Background: in a high-voltage feedthrough, a ceramic insulator must be sealed to a steel body that grows more than twice as much with heat. This tube links the two. Zero is its vacuum end.

- Ceramic (7 ppm/K): a 12.5 diameter enters by 3 and must stop there. Beyond it the shank is 11.4, with a 12.0 locating band from 30 to 33.
- Steel body (17 ppm/K): a neck with a 13.5 bore and 0.4 wall ends at 40.6, flush with the tube, and is welded there. Further forward its bore is 14.5.
- The ceramic joint is brazed at 820 °C.
- Vacuum outside, air inside.
- Up to 3.9 N m of bending at the ceramic joint.
- Bakes at 450 °C.
- 800 a year.

No common metal matches both neighbours, so I match the brittle one. Kovar grows about 5.5 ppm/K, close to the ceramic, and the thin steel neck can yield to it at the other end.

The tube is 13.45 outside, an easy fit in the neck. Its mouth is bored to 12.6 for 3, which leaves a 0.43 wall that follows the ceramic as the braze cools. The bore then steps to 12.1, and this ledge stops the ceramic. The same bore guides the locating band, so the long shank comes out straight. The last 6 is opened to 12.6 again, so that a thin edge meets the steel's thin edge and both give in a bake. Bending puts 3900 / 55 = 71 MPa in the mouth.

It is turned from tube, with ledge, seat and bore in one chucking. Nickel plating helps the braze to wet; the foot is masked for its weld.

CAD program (CadQuery, mm):

```python
"""Sleeve. Origin: the end that holds the insulator."""

import cadquery as cq

FLANGE_T = 17.5
FLOOR_DEPTH = 1.2
SLEEVE_REACH = 14.6
JOINT_PLAY = 0.05  # on the diameter, between the tube and the steel neck
COLLAR_L = 2
SPIGOT_L = 1.5  # a step on the steel body, ahead of its neck
NECK_L = 5
NECK_BORE = 13.5  # fits the sleeve
SLEEVE_END_BORE = 12.6
SLEEVE_BORE = 12.1  # leaves a ledge for the insulator to stand on
BRAZE_LAP = 3  # from the mouth to the ledge
FOOT_L = 6  # the thin end that is welded
SLEEVE_CHAMFER = 0.1
LIP_L = FLANGE_T - FLOOR_DEPTH
ADAPTER_L = LIP_L + COLLAR_L + SPIGOT_L + NECK_L
SLEEVE_D = NECK_BORE - JOINT_PLAY
SLEEVE_L = SLEEVE_REACH + FLOOR_DEPTH + ADAPTER_L

sleeve = (
    cq.Workplane("XY")
    .circle(SLEEVE_D / 2)
    .extrude(-SLEEVE_L)
    .faces(">Z")
    .workplane()
    .cboreHole(SLEEVE_BORE, SLEEVE_END_BORE, BRAZE_LAP)
    .faces("<Z")
    .workplane()
    .hole(SLEEVE_END_BORE, FOOT_L)
    .faces(">Z")
    .edges()
    .chamfer(SLEEVE_CHAMFER)
)

result = sleeve
```
